Base of the left arm's sealed spring box.

Datum: shoulder axis on the arm-side face; x to the elbow, z outward, right-handed; mm.
- Bearings 24×6 at (0,0), 19×6 at (33,0), from z 1.5
- Gears, radii 16 and 19, above them at z 8–14
- Cam bush 10 at (216,0), flange on z 15
- Sliding 5 pin: x 184.6–193.6, z 8–11
- Lock shaft 8 at (15,−20); 3.2 thick lever sunk in the arm side; M5 plunger (4.1,−21.2)
- Bearing bridge, z 15: M3 (−20.8,−5.6) (−17.6,12.3) (56.5,−27.6); 3 dowels (−21.2,3.7) (64.5,−27.6)
- Cam bridge, z 15: M3 (206,±19.2); 3 dowels (200,±19.2)
- Stop pin 4 at (230.8,10)
- Cover, 269×69: M3 from the arm side (45.5,−27.6) (125,−25.5) (230,±16.5) (16,25) (192,22)
- Cuff: M4 (178,±12.5) (206,±12.5)
- Strap: three M3, pitch 10, on y −32 at x 192, z 9.5
- Springs pull 660 N, bearing to cam, at z 21.7; two abreast, 19.2 thick, they dip to z 12.1
- Crank, radius 21 about (33,0), and lock pawl: from z 14.5 up
- IP54; 500 yearly

The bearings must hold their centres under a lasting pull of up to 660 N, which speaks against a plastic tray that creeps. At 500 a year a casting die doesn't pay either. So the housing is milled from 6061-T6 bar, from both sides, and anodised.

It is a 15 mm deep tray. The spring pull runs about 18 mm above the section's neutral line and bends it with 12 N·m. That gives some 60 MPa at the rim, so 1.8 mm walls and a 1.5 mm floor are enough.

Pockets go down in steps. Full-height posts stay under the bridges and cover screws, a spine carries the sliding pin's track, and a thick deck holds both bearing seats. Both seats are bored from the same side.

The deck also roofs the lever's recess, 5.6 mm deep in the arm side. A pad widens the wall to y −32 to give the strap a flat seat.

The part in CadQuery (millimetres):

```python
"""Housing left. It is drawn as the right one, with y the other way round, and mirrored at the end."""

import math
import cadquery as cq

PRESS = 0.03
FLOAT = 0.2  # end play
LEAD = 0.4  # lead-in of seats, bores and shaft ends
CORNER = 2.5  # milled inside corners
PITCH = {2.5: 0.45, 3: 0.5, 4: 0.7, 5: 0.8, 10: 1}  # ISO coarse threads, and M10 x 1
CLEAR = {2.5: 2.9, 3: 3.4, 4: 4.5, 5: 5.5}  # ISO 273, medium
REAMED = (0.2, 0.6)  # a reamed hole is drilled so much smaller, and deeper if it is blind
BOX_R, BOX_L, BOX_CORNER = 29, 240, 13
BOX_FLARE, BOX_BELLY, BOX_TAPER = 10.5, 370, 3  # a side leaves the hub, swells on this radius and runs in to the elbow
RIM_Z, WALL, FLOOR, HOUSING_EDGE = 15, 1.8, 1.5, 3
COVER_SCREWS = [(45.5, 27.6), (125, 25.5), (230, 16.5), (16, -25), (192, -22), (230, -16.5)]
COVER_SCREW_SEAT = 4
MODULE = 1
SHOULDER_TEETH = 30
SPRING_TEETH = 36
GEAR_X = MODULE * (SHOULDER_TEETH + SPRING_TEETH) / 2
HUB_BEARING, CRANK_BEARING, BEARING_W = (12, 15.8, 24), (8, 11.5, 19), 6  # 6901 and 698: bore, inner ring, outside
BEARING_Z = (1.5, 31.5)  # in the housing, in the bridge
DECK_Z = BEARING_Z[0] + BEARING_W
REAR_LEG, FRONT_LEG, LEG_W = (21.5, 190, 25), ((56.5, 27.6), (64.5, 27.6)), 8  # radius, middle and half angle; two ends
BUMP_X = -13
DOWEL_D = 3
CRANK_Z = 14.5
STOP_PIN_D = 4
ANCHOR_X = 193
ANCHOR_D = 5
GUIDE_Z = (7.5, 11)  # floor and top of the anchor pin's track
CAM_X = 216
LEVELS = 8
CAM_RISE = 1.2
CAM_LIFT = CAM_RISE * (LEVELS - 1)
CAM_OVER = 0.6
LEVEL_STOP, LEVEL_STOP_SEAT = (CAM_X + 14.8, -10), 9.3  # a pin bars the step from the top level to the lowest
CAM_JOURNAL = 8
CAM_LEG = (200, 206, 19.2)  # dowel, screw, to each side
LOCK_AT = (15, 20)
LOCK_D = 8
LOCK_SWING = 13
LOCK_BOSS = 7
LOCK_RECESS = 5.6
PAWL_R = 5.5
LEVER_HUB = 5.5
LEVER_WAY = 180 - LOCK_SWING / 2
DETENT_R = 11
PLUNGER_D = 5
CUFF_X = 192
CUFF_Y = -20
CUFF_R = 52
CUFF_SCREWS = [(CUFF_X + x, y) for x in (-14, 14) for y in (-12.5, 12.5)]
CLAMP_Y = CUFF_Y + CUFF_R
CLAMP_Z = 9.5
CLAMP_L = 44
CLAMP_PITCH = 10
FLIP = cq.Location((0, 0, 0), (1, 0, 0), 180)


def sin(angle):
    return math.sin(math.radians(angle))


def cos(angle):
    return math.cos(math.radians(angle))


def polar(radius, angle, about=(0, 0)):
    return (about[0] + radius * cos(angle), about[1] + radius * sin(angle))


DETENT_AT = polar(DETENT_R, LEVER_WAY, LOCK_AT)


def holes(kind, d, depth, spots, z, mouth=0, face=cq.Location(), blind=False):
    """A pattern of holes down the z of face, each with its chamfer or countersink; a blind thread is drilled three pitches deeper."""
    profile = [(0, 0), (max(mouth, d) / 2, 0)]
    if mouth:
        profile.append((d / 2, -(mouth - d) / 2))
    profile.append((d / 2, -depth))
    if kind == "tap" and blind:
        drill, depth = d - PITCH[d], depth + 3 * PITCH[d]
        profile += [(drill / 2, profile[-1][1]), (drill / 2, -depth)]
    if kind == "ream" and blind:
        drill, depth = round(d - REAMED[0], 1), depth + REAMED[1]
        profile += [(drill / 2, profile[-1][1]), (drill / 2, -depth)]
    profile.append((0, -depth))
    hole = cq.Workplane("XZ").polyline(profile).close().revolve(360, (0, 0), (0, 1)).val()
    return cq.Workplane().newObject([hole.moved(face * cq.Location((x, y, z))) for x, y in spots])


def below(spots):
    """The same spots as seen from the underside, for holes on the face FLIP."""
    return [(x, -y) for x, y in spots]


def outline(corners):
    """A face from corners (x, y) or (x, y, radius)."""
    face = cq.Face.makeFromWires(cq.Wire.makePolygon([cq.Vector(c[0], c[1], 0) for c in corners], close=True))
    for x, y, radius in (c for c in corners if len(c) > 2):
        corner = min(face.Vertices(), key=lambda v: math.hypot(v.X - x, v.Y - y))
        face = face.fillet2D(radius, [corner])
    return face


def twin(corners):
    """Corners of one half, followed by their mirror image across x."""
    return [*corners, *[(c[0], -c[1], *c[2:]) for c in corners[::-1] if c[1]]]


def disc(radius, x=0):
    return cq.Face.makeFromWires(cq.Wire.makeCircle(radius, cq.Vector(x, 0, 0), cq.Vector(0, 0, 1)))


def lever(a, radius_a, b, radius_b):
    """Two circles and the tangents between them."""
    heading = math.degrees(math.atan2(b[1] - a[1], b[0] - a[0]))
    spread = math.degrees(math.acos((radius_a - radius_b) / math.dist(a, b)))
    a1, a2, b1, b2 = (polar(r, heading + s * spread, c) for c, r in ((a, radius_a), (b, radius_b)) for s in (1, -1))
    wire = (
        cq.Workplane()
        .moveTo(*a1)
        .threePointArc(polar(-radius_a, heading, a), a2)
        .lineTo(*b2)
        .threePointArc(polar(radius_b, heading, b), b1)
        .close()
    )
    return cq.Face.makeFromWires(wire.val())


def corners_of(face):
    """The sharp vertices of a face that point out of it."""
    found = []
    for vertex in face.Vertices():
        at = cq.Vector(*vertex.toTuple())
        legs = [
            e.tangentAt(0) if (e.positionAt(0) - at).Length < 1e-4 else e.tangentAt(1) * -1
            for e in face.Edges()
            if min((e.positionAt(k) - at).Length for k in (0, 1)) < 1e-4
        ]
        if len(legs) == 2 and (legs[0] + legs[1]).Length > 0.05:
            probe = at + (legs[0] + legs[1]).normalized() * 0.05
            if face.distance(cq.Vertex.makeVertex(*probe.toTuple())) < 1e-6:
                found.append(vertex)
    return found


def slab(faces, z0, z1):
    return cq.Workplane().newObject(
        [cq.Solid.extrudeLinear(face.moved(cq.Location((0, 0, z0))), cq.Vector(0, 0, z1 - z0)) for face in faces]
    )


def box_plan(inset=0):
    hub, belly, elbow = BOX_R - inset, BOX_BELLY - inset, BOX_CORNER - inset
    centre = polar(BOX_R - BOX_BELLY, 90 + BOX_FLARE)
    waist = polar(BOX_BELLY - BOX_CORNER, 90 - BOX_TAPER, centre)
    corner = polar((BOX_L - BOX_CORNER - waist[0]) / cos(BOX_TAPER), -BOX_TAPER, waist)
    half = [
        (BOX_L - inset, corner[1]),
        polar(elbow, (90 - BOX_TAPER) / 2, corner),
        polar(elbow, 90 - BOX_TAPER, corner),
        polar(belly, 90 - BOX_TAPER, centre),
        polar(belly, 90 + (BOX_FLARE - BOX_TAPER) / 2, centre),
        polar(hub, 90 + BOX_FLARE),
    ]
    other = [(x, -y) for x, y in half]
    wire = (
        cq.Workplane()
        .moveTo(*half[0])
        .threePointArc(half[1], half[2])
        .lineTo(*half[3])
        .threePointArc(half[4], half[5])
        .threePointArc((-hub, 0), other[5])
        .threePointArc(other[4], other[3])
        .lineTo(*other[2])
        .threePointArc(other[1], other[0])
        .close()
    )
    return cq.Face.makeFromWires(wire.val())


BRIDGE_SCREWS = [*[polar(REAR_LEG[0], REAR_LEG[1] + side * REAR_LEG[2]) for side in (-1, 1)], FRONT_LEG[0]]
BRIDGE_DOWELS = [polar(*REAR_LEG[:2]), FRONT_LEG[1]]
CAM_DOWELS, CAM_SCREWS = ([(x, side * CAM_LEG[2]) for side in (-1, 1)] for x in CAM_LEG[:2])
CLAMP_FACE = cq.Location((CUFF_X, CLAMP_Y, CLAMP_Z), (1, 0, 0), -90)
CLAMP_SCREWS = [(CLAMP_PITCH * k, 0) for k in (-1, 0, 1)]
LOCK_BOSS_Z = CRANK_Z - FLOAT / 2
HOUSING_HOLES = [
    # bearing seats
    *[holes("bore", size[2], BEARING_W, [(x, 0)], DECK_Z, size[2] + 2 * LEAD, blind=True) for x, size in ((0, HUB_BEARING), (GEAR_X, CRANK_BEARING))],
    # cam bush seat
    holes("bore", CAM_JOURNAL + 2, RIM_Z - GUIDE_Z[0], [(CAM_X, 0)], RIM_Z, CAM_JOURNAL + 2 + 2 * LEAD, blind=True),
    # lock bore
    holes("ream", LOCK_D, LOCK_BOSS_Z - LOCK_RECESS, [LOCK_AT], LOCK_BOSS_Z, LOCK_D + 2 * LEAD),
    # cover screws
    holes("drill", CLEAR[3], RIM_Z, COVER_SCREWS, RIM_Z),
    # lightening holes
    holes("flat", 6, RIM_Z - DECK_Z, [polar(22.5, angle) for angle in (102, 123, 144)], RIM_Z, blind=True),
    # bridge screws
    holes("tap", 3, 7, BRIDGE_SCREWS + CAM_SCREWS, RIM_Z, blind=True),
    # dowels
    holes("ream", DOWEL_D - PRESS, 4.5, BRIDGE_DOWELS + CAM_DOWELS, RIM_Z, DOWEL_D + 0.6, blind=True),
    # level stop
    holes("ream", STOP_PIN_D - PRESS, LEVEL_STOP_SEAT, [LEVEL_STOP], RIM_Z, STOP_PIN_D + 0.6, blind=True),
    # cover screw heads
    holes("flat", 6, COVER_SCREW_SEAT, below(COVER_SCREWS), 0, face=FLIP, blind=True),
    # detent
    holes("tap", PLUNGER_D, RIM_Z - LOCK_RECESS, below([DETENT_AT]), -LOCK_RECESS, face=FLIP),
    # cuff screws
    holes("tap", 4, 7.5, below(CUFF_SCREWS), 0, face=FLIP, blind=True),
    # strap clamp screws
    holes("tap", 3, 5.5, CLAMP_SCREWS, 0, face=CLAMP_FACE, blind=True),
]


def post(x0, x1, y):
    """A post about the spots from x0 to x1, which runs out into the nearer side wall."""
    r = LEG_W / 2
    near, far = y - math.copysign(r, y), math.copysign(2 * BOX_R, y)
    return outline([(x0 - r, far), (x0 - r, near, r - 0.1), (x1 + r, near, r - 0.1), (x1 + r, far)])


def less(room, posts):
    """What is left of a pocket beside these posts, with a cutter's radius in its corners."""
    left = cq.Compound.makeCompound(room)
    for shape in posts:
        left = left.cut(shape).clean()
    pockets = []
    for face in left.Faces():
        if face.Area() > 100:
            corners = corners_of(face)
            pockets.append(face.fillet2D(CORNER, corners) if corners else face)
    return pockets


def make_housing_right():
    far, inner, clamp, track = 2 * BOX_R, REAR_LEG[0] - LEG_W / 2, CLAMP_Y - 8.5, (ANCHOR_D + FLOAT) / 2
    rear = outline([(LOCK_AT[0] - PAWL_R - 1, far), (LOCK_AT[0] - PAWL_R - 1, inner, 2), (0, inner), (0, 0), (BUMP_X + 1, 0), (BUMP_X + 1, -far), (-far, -far), (-far, far)])
    rim = less([box_plan(WALL)], [  # posts for both bridges and the cover, and the camshaft's boss
        rear.cut(disc(inner)).clean(), post(COVER_SCREWS[0][0], *FRONT_LEG[1]),
        *[post(x, x, y) for x, y in COVER_SCREWS[1:4:2]], post(COVER_SCREWS[4][0], CAM_LEG[1], -CAM_LEG[2]), post(CAM_LEG[0] - CORNER, *CAM_LEG[1:]),
        *[post(x, BOX_L + 9, y) for x, y in (COVER_SCREWS[2], (COVER_SCREWS[5][0], LEVEL_STOP[1]))],
        post(CUFF_X - CLAMP_PITCH, CUFF_X + CLAMP_PITCH, clamp + LEG_W / 2), disc(CAM_JOURNAL / 2 + 3.6, CAM_X),
    ])
    boss = LOCK_AT[0] + LOCK_BOSS
    lock = less(rim, [outline([(0, far), (0, inner), (LOCK_AT[0] - 9, inner, 5), (boss, LOCK_AT[1] - 13.5, LOCK_BOSS), (boss, far)])])
    ribs = less(lock, [  # a spine carries the anchor pin's track, and two posts and a rib the cuff
        lever((ANCHOR_X - CAM_LIFT, 0), track + 2, (CAM_X, 0), track + 2), *[post(x, x, y) for x, y in CUFF_SCREWS[:2]], post(CUFF_SCREWS[0][0], COVER_SCREWS[4][0] + 5, -CAM_LEG[2]),
        outline(twin([(CUFF_SCREWS[2][0] - LEG_W / 2, far), (CUFF_SCREWS[2][0] + LEG_W / 2, far)])),
    ])
    deck = less(ribs, [  # it holds both bearings, and roofs the lever's recess
        lever((0, 0), HUB_BEARING[2] / 2 + 3, (GEAR_X, 0), CRANK_BEARING[2] / 2 + 3),
        outline([(boss + 3, far), (boss + 3, 0), (0, 0), polar(far, 240), (-far, -far), (-far, far)]),
    ])

    housing = slab([box_plan()], 0, RIM_Z).faces("<Z").edges().fillet(HOUSING_EDGE)

    # seat of the cuff strap
    strap = outline([
        (CUFF_X - CLAMP_L / 2 - 1, CLAMP_Y, 3),
        (CUFF_X - CLAMP_L / 2 - 21, CLAMP_Y - 12),
        (CUFF_X + CLAMP_L / 2 + 21, CLAMP_Y - 12),
        (CUFF_X + CLAMP_L / 2 + 1, CLAMP_Y, 3),
    ])
    pad = (
        slab([box_plan()], HOUSING_EDGE, RIM_Z)
        .union(slab([strap], HOUSING_EDGE, RIM_Z))
        .edges("|Z")
        .filter(lambda e: CLAMP_L / 2 + 3 < abs(e.Center().x - CUFF_X) < CLAMP_L / 2 + 12)  # where the seat meets the side
        .fillet(5)
    )
    housing = housing.union(pad)

    steps = (RIM_Z, LOCK_BOSS_Z, GUIDE_Z[1], DECK_Z, FLOOR)
    for pocket, z0, z1 in zip((rim, lock, ribs, deck), steps, steps[1:]):
        housing = housing.cut(slab(pocket, z0, z1))
    for x, size in ((0, HUB_BEARING), (GEAR_X, CRANK_BEARING)):  # the inner rings run free
        housing = housing.cut(cq.Workplane("XY", origin=(x, 0, DECK_Z)).circle(size[2] / 2 - 2).extrude(-(BEARING_W + 0.5)))
    housing = housing.cut(slab([lever((ANCHOR_X - CAM_LIFT, 0), track, (ANCHOR_X + CAM_OVER, 0), track)], *GUIDE_Z))

    # the recess of the lever; its straight wall stops the open lever
    x, y = LOCK_AT[0], LOCK_AT[1] - LEVER_HUB
    swing = lever(LOCK_AT, LEVER_HUB + 0.6, (LOCK_AT[0], far), LEVER_HUB + 0.6)
    side = outline([(x, y), (x, y + far), (x - far, y + far), (x - far, y)])
    housing = housing.cut(slab([swing], 0, LOCK_RECESS).union(slab([side], 0, LOCK_RECESS)))

    for pattern in HOUSING_HOLES:
        housing = housing.cut(pattern)
    return housing


result = make_housing_right().mirror("XZ")
```
